A folding tail rod keeps a tracked robot from tipping back on stairs. This part carries the right-hand rod on the hull's rear wall and locks it by hand in five positions. Sizes in mm, "out" from the centre plane, heights above the ground.

- Pivot: 6 mm shoulder screw, 17 behind the wall, 69 high.
- Rod: its inner face is 69 out. A thumb screw in it, 35 from the pivot, has a 5 mm shank and a coned 7.4 mm pilot.
- Locked positions of that screw about the pivot: 7, 24, 47, 72 and 97° above rearward.
- A 4 mm pin in the rod, 16 from the pivot on the same line, must stop the swing at both ends.
- Wall: M3 threads 73.5 out, 56 and 100.5 high; the wall ends at 105.
- Load: 160 N upward at the rod's tip, 177 behind the pivot when lowered.
- Outdoors; 150 a year.

The load turns the rod with 160 x 0.177 = 28 N m, so the lock, 35 mm from the pivot, holds about 810 N. I mill the bracket from 7075 as one piece: a 5 mm cheek beside the rod and a 5 mm foot on the wall.

The cheek is a sector of 41.5 mm radius. A curved slot 5.2 mm wide lets the thumb screw's shank travel, and five 7.5 mm holes along it take the pilot. So the screw only has to be loosened until its pilot is clear, not taken out. The metal outside the holes is still 2.75 mm wide.

A second slot, 4.2 mm wide, guides the stop pin. Its ends bring the pilot over the first and last holes, so these are found by feel.

The foot is 60.5 mm high. Pushed up, the rod pries it about the wall's upper edge, and the lower screw holds 160 x 194 / 49 = 630 N, which an M3 bears.

The model, in build123d:

```python
"""Right tail bracket. The origin is on the pivot's axis, at the cheek's inner face, 64 out; x points rearward, y up and z out."""

import math
from functools import cache
from build123d import *

HULL_REAR = 327
CLEAR = {2: 2.4, 2.5: 2.9, 3: 3.4, 4: 4.5, 5: 5.5}
ROD_X = 72
ROD_W = 6
ROD_PIVOT = (344, 69)
CRANK_ANGLE = 72
CRANK_L = 35
PIVOT_D = 6
ROD_PIN = (4, 10)
ROD_PIN_R = 16
ROD_PIN_PLAY = 0.2
CHEEK_T, CHEEK_R, BRACKET_X, BRACKET_T, BRACKET_FOOT = 5, 41.5, (61, 78), 5, 50
BRACKET_SCREWS = [(73.5, z) for z in (56, 100.5)]
THUMB_D = 5
LOCK_D = 7.5
LOCK_SETTINGS = (-65, -48, -25, 0, 25)  # for stairs, trailing for kerbs, half raised, raised, stowed
LOCK_ANGLES = [CRANK_ANGLE + setting for setting in LOCK_SETTINGS]
DOWN = (Align.CENTER, Align.CENTER, Align.MAX)


def polar(r, angle):
    return r * math.cos(math.radians(angle)), r * math.sin(math.radians(angle))


def bore(places, d, depth):
    with Locations(*places):
        Cylinder(d / 2, depth, align=DOWN, mode=Mode.SUBTRACT)


def chamfered(places, d, size):
    """A 90 degree mouth on a hole."""
    with Locations(*places):
        Cone(d / 2, d / 2 + size, size, align=DOWN, mode=Mode.SUBTRACT)


def sink_d(d):
    return round(2.24 * d + 0.1, 1)  # ISO 10642


def countersunk(places, d, depth):
    bore(places, CLEAR[d], depth)
    chamfered(places, CLEAR[d], (sink_d(d) - CLEAR[d]) / 2)


CHEEK_X = ROD_X - ROD_W / 2 - CHEEK_T


@cache
def make_right_tail_bracket():
    wall, foot, low = HULL_REAR - ROD_PIVOT[0], BRACKET_FOOT - ROD_PIVOT[1], LOCK_ANGLES[0] - 11
    swing = lambda r: Edge.make_circle(r, start_angle=LOCK_ANGLES[0], end_angle=LOCK_ANGLES[-1])
    with BuildPart() as bracket:
        with BuildSketch():
            with BuildLine():
                Polyline((0, CHEEK_R), (wall, CHEEK_R), (wall, foot), (wall + BRACKET_T, foot), polar(CHEEK_R, low))
                CenterArc((0, 0), CHEEK_R, low, 90 - low)
            make_face()
            Circle(PIVOT_D / 2 + 0.05, mode=Mode.SUBTRACT)
            # a keyhole slot: the thumb screw's shank runs in it, and its coned pilot locks in one of the holes
            SlotArc(swing(CRANK_L), THUMB_D + 0.2, mode=Mode.SUBTRACT)
            with Locations(*[polar(CRANK_L, angle) for angle in LOCK_ANGLES]):
                Circle(LOCK_D / 2, mode=Mode.SUBTRACT)
            # the ends of the stop pin's slot bring the pilot over the end holes
            SlotArc(swing(ROD_PIN_R), ROD_PIN[0] + ROD_PIN_PLAY, mode=Mode.SUBTRACT)
        extrude(amount=CHEEK_T)
        with Locations((wall, foot, BRACKET_X[0] - CHEEK_X)):
            Box(BRACKET_T, CHEEK_R - foot, BRACKET_X[1] - BRACKET_X[0], align=(Align.MIN,) * 3)
        countersunk([Pos(wall + BRACKET_T, z - ROD_PIVOT[1], x - CHEEK_X) * Rot(0, 90, 0) for x, z in BRACKET_SCREWS], 3, BRACKET_T)
    return bracket.part


result = make_right_tail_bracket()
```
